Two of these swing side by side to pass an actuator's push on to a robot's elbow. Each is pressed onto a 40 mm sleeve that turns on a fixed stud, and carries a 20 mm pin 160 mm from the stud's axis. They swing about 80 degrees. At one end of the swing the elbow's own 35 mm shaft lies almost on the line from stud to pin, 70 mm from the stud and 2 mm to one side. The pair carries 12 kN in tension at working load, and about 27 kN at the actuator's peak. From the side of the actuator's fork there are 13.5 mm for this part and the pin's end. The yearly number is 80.

A straight bar would hit the elbow's shaft, so the rocker bows round it. Its middle is centred 46 mm off the line of pull, and a 23 mm radius hollow leaves about 3 mm to the shaft at the end of the swing.

The bow costs bending. One rocker's share of the peak is 13.4 kN. The weakest sections lie about 15 mm to either side of the middle, where the rocker is 40 mm wide and centred 40 mm off the line of pull: 13,400 x 40 mm over a section 40 x 8 mm gives about 250 MPa. The tight inner curve raises that by half, and 39 MPa of direct pull bring it to about 410 MPa. 6061 would yield, so I use 7075, at about 500 MPa.

Plate suits a flat part in these numbers. The outline is cut by waterjet, because a laser would leave fine cracks in the edge of 7075, and the edge of the inner curve is stressed most. Then the faces are milled to 8 mm, which leaves just over 5 mm for the pin's head or ring. The 40 and 20 mm holes are bored to fit. The ends have radii of 28 and 20 mm, which leave 8 and 10 mm round the holes.

CAD program (build123d, mm):

```python
"""Elbow rocker. Bowed round the elbow's shaft"""

from math import acos, atan2, cos, degrees, dist, radians, sin
from build123d import *

SIDES = (-1, 1)
CUT = Mode.SUBTRACT


def polar(radius, angle, centre=(0, 0)):
    return centre[0] + radius * cos(radians(angle)), centre[1] + radius * sin(radians(angle))


def heading(a, b):
    return degrees(atan2(b[1] - a[1], b[0] - a[0]))


PIN_D = 20
ROCKER_LENGTH = 160
ROCKER_T = 8
ROCKER_SEAT = 40


def discs(diameter, *centres, mode=Mode.ADD):
    with Locations(*[c[:2] for c in centres or [(0, 0)]]):
        Circle(diameter / 2, mode=mode)


def lobe(a, radius_a, b, radius_b, mode=Mode.ADD):
    """Two circles and the tangents between them."""
    along, spread = heading(a, b), degrees(acos((radius_a - radius_b) / dist(a, b)))
    a0, a1, b0, b1 = (polar(r, along + s * spread, c) for c, r in ((a, radius_a), (b, radius_b)) for s in SIDES)
    with BuildSketch(mode=Mode.PRIVATE) as shape:
        with BuildLine():
            ThreePointArc(a1, polar(-radius_a, along, a), a0)
            Line(a0, b0)
            ThreePointArc(b0, polar(radius_b, along, b), b1)
            Line(b1, a1)
        make_face()
    add(shape.sketch, mode=mode)


knee, tip = (70, 46), (ROCKER_LENGTH, 0)
with BuildPart() as part:
    with BuildSketch():
        lobe((0, 0), 28, knee, 22)
        lobe(knee, 22, tip, 20)
        discs(46, (knee[0], 0), mode=CUT)
        discs(ROCKER_SEAT, mode=CUT)
        discs(PIN_D, tip, mode=CUT)
    extrude(amount=ROCKER_T)

result = part.part
```
